- Seals a power cable where it enters a plug that must resist splashes (IP44).
- Cable: round rubber jacket, 26 mm nominal, 25 to 28.5 mm between suppliers.
- Seat, measured from the plane of its throat (z = 0, positive toward the cable's free end): 29.4 mm across up to z = 2, a cone to 40 mm at z = 8, then a plain bore of 40 mm to z = 15.
- A flat steel washer with a 29 mm hole pushes from behind. A threaded cap, 58 mm across inside, drives it, and it comes to rest at z = 17.
- The cable is clamped elsewhere, so the seal bears no pull.
- Air up to 45 °C, and warmth from the cable.
- It is slid along the cable by hand at assembly.
- 10,000 a year.

Two rings follow jackets that differ by 3.5 mm, each over 2 mm at most, so they must be soft and stay soft when warm. Silicone does both, and compression moulding suits so thick a ring. The mould parts at the rear face, which keeps the flash off the cone and the bore.

The first ring's bore is 25.2 mm: 0.4 mm of squeeze per side on the nominal cable. On a 25 mm jacket it starts 0.1 mm loose per side; a 28.5 mm jacket swells it to about 42 mm outside, and it then keeps the cap from closing. It holds 11.0 cm³ of silicone, which hardly compresses; with the washer at z = 17 there is room for 7.5 cm³ round that jacket at the seat's width, and for 2.8 cm³ more in the 2 mm gap between seat and washer. So jackets above 26.5 mm take a second ring, the same but for a bore of 27.7 mm: it holds 9.3 cm³, 1.0 cm³ less than there is room for, and squeezes the thickest jacket by 0.4 mm per side. The jacket is measured before a ring is picked. One mould makes both, with a core for each bore. The program builds both and ends in the first, which suits the nominal cable. The first ring needs a splash test at 25 and 26.5 mm, the second at 26.5 mm, where it starts 0.6 mm loose per side, and at 28.5 mm.

Both rings are 40 mm outside, with a conical front from 30.4 mm over 5.5 mm, close to the seat's own slope. At 16.5 mm long, the ring touches the cone while its rear face is still at about z = 19. The washer then drives it 2 mm further, and so onto the jacket.

CAD program (CadQuery, mm):

```python
"""Grommet. Here z = 0 is its front face, which comes to rest at z = 0.5 of the seat."""

import cadquery as cq

SEAT_D = 40
THROAT_D = 29.4
GROMMET_L = 16.5
CABLE_D = 26
THICK_CABLE_D = 28.5  # sets the bore of the second ring, for jackets above 26.5


def make_grommet(cable_d):
    bore = cable_d / 2 - 0.4
    ring = (
        cq.Workplane("XZ")
        .polyline(
            [
                (bore, 0),
                (THROAT_D / 2 + 0.5, 0),
                (SEAT_D / 2, 5.5),
                (SEAT_D / 2, GROMMET_L),
                (bore, GROMMET_L),
            ]
        )
        .close()
        .revolve(360, (0, 0), (0, 1))
    )
    ring = ring.faces("<Z").edges(cq.selectors.RadiusNthSelector(0)).fillet(0.5)
    return ring.edges(cq.selectors.RadiusNthSelector(-1)).edges("<Z").fillet(1)


grommet = make_grommet(CABLE_D)
thick_cable_grommet = make_grommet(THICK_CABLE_D)

result = grommet  # for the second ring, take thick_cable_grommet
```
